- Trims flat cable, 2.3 mm thick and up to 8.9 mm wide, against a steel anvil as a crimper's handles close.
- Datum: an M2.5 screw in the handle's wall. When shut, the anvil's face stands 7.17 mm to one side, and the edge should stop 0.06 mm short of it.
- A 2 mm peg, 0.6 mm high, stands 5.6 mm tail-side of the screw, on a line parallel to the edge.
- The cable may lie anywhere from 3.5 mm nose-side to 8.5 mm tail-side of the screw.
- Only 0.85 mm is free between the handle's wall and the cover plate.
- The user may squeeze with 300 N after the cable has parted; the edge should survive.
- The position needs adjusting at assembly, and the blade must be replaceable with the head closed.
- One per tool, 50,000 a year.

A hard squeeze could drive the edge into the anvil, so I do not sharpen the full length. The blade is 14.4 mm long. The 25° bevel covers 12.6 mm, more than the cable needs, and stops 1.8 mm before the tail end. The square heel left there meets the anvil over the full 0.61 mm thickness and spares the edge.

O1 tool steel, hardened, keeps the edge. The blade is blanked from strip that fits the 0.85 mm space, then bevelled on one face, so the edge lies against the handle's wall.

The edge is 7.11 mm from the screw, which gives the 0.06 mm gap. Both slots lean 20°: sliding the blade 1 mm either way moves the edge 0.34 mm, enough to set it against its anvil. The peg's slot runs out through the tail end, so once the screw is removed the blade slides free.

CAD program (FreeCAD, mm):

```python
"""Cutting blade."""

from math import cos, radians, sin

import FreeCAD as App
import Part
from FreeCAD import Vector

SIDE = 22.3
PIVOT_Y = 22.3
PIVOT = (SIDE, PIVOT_Y)
PLAY = 0.1
THREAD_CLEAR = 2.7
CORNER = 0.4
SKEW = 1
BLADE, BLADE_SCREW = 0.61, (7.8, -15.4)
PEG = 2
PEG_OFFSET = 5.6
SET, SET_ANGLE = 1, 20  # each blade slides this far either way on slanted slots, which sets its edge
LAND = 0.05
CUT_GAP = 0.06
CUT_BEVEL = (BLADE - LAND, -25)
HEEL = 1.8  # the cutting blade's bevel stops short of a square heel, which takes a hard squeeze off its edge


def turned(point, angle, about=(0, 0)):
    x, y, a = point[0] - about[0], point[1] - about[1], radians(angle)
    return about[0] + x * cos(a) - y * sin(a), about[1] + x * sin(a) + y * cos(a)


def prism(points, direction):
    return Part.Face(Part.makePolygon(points + points[:1])).extrude(direction)


def upright_edges(shape, x):
    return [
        e
        for e in shape.Edges
        if all(abs(v.X - x) < 1e-6 for v in e.Vertexes)
        and abs(e.Vertexes[0].Z - e.Vertexes[-1].Z) > 1e-6
    ]


def setting_slot(width, y, down=SET, up=SET):
    r = width / 2
    a, b = Vector(r, -down, 0), Vector(r, up, 0)
    c, d = Vector(-r, up, 0), Vector(-r, -down, 0)
    outline = Part.Wire([
        Part.LineSegment(a, b).toShape(),
        Part.Arc(b, Vector(0, up + r, 0), c).toShape(),
        Part.LineSegment(c, d).toShape(),
        Part.Arc(d, Vector(0, -down - r, 0), a).toShape(),
    ])
    slot = Part.Face(outline).extrude(Vector(0, 0, BLADE))
    slot.Placement = App.Placement(Vector(0, y, 0), App.Rotation(Vector(0, 0, 1), SET_ANGLE))
    return slot


CUT_EDGE = CUT_GAP / 2 - turned(BLADE_SCREW, -SKEW, PIVOT)[0]
CUTTER = [(CUT_EDGE, -10.4), (4.4, -10.4), (4.4, 4), (CUT_EDGE, 4)]  # cutting blade and anvil

blank = prism([Vector(x, y, 0) for x, y in CUTTER], Vector(0, 0, BLADE))
blank = blank.makeFillet(CORNER, upright_edges(blank, CUT_EDGE))
blank = blank.makeFillet(1, upright_edges(blank, CUTTER[1][0]))
blank = blank.cut(setting_slot(THREAD_CLEAR, 0))
blank = blank.cut(setting_slot(PEG + PLAY, -PEG_OFFSET, down=5.6))

(edge, end), (z, angle) = CUTTER[0], CUT_BEVEL
run, rise = turned((3, 0), angle)
bevel = prism(
    [
        Vector(edge, end + HEEL, z),
        Vector(edge + run, end + HEEL, z + rise),
        Vector(edge, end + HEEL, z + rise),
    ],
    Vector(0, 20, 0),
)

result = blank.cut(bevel)
Part.show(result)
```
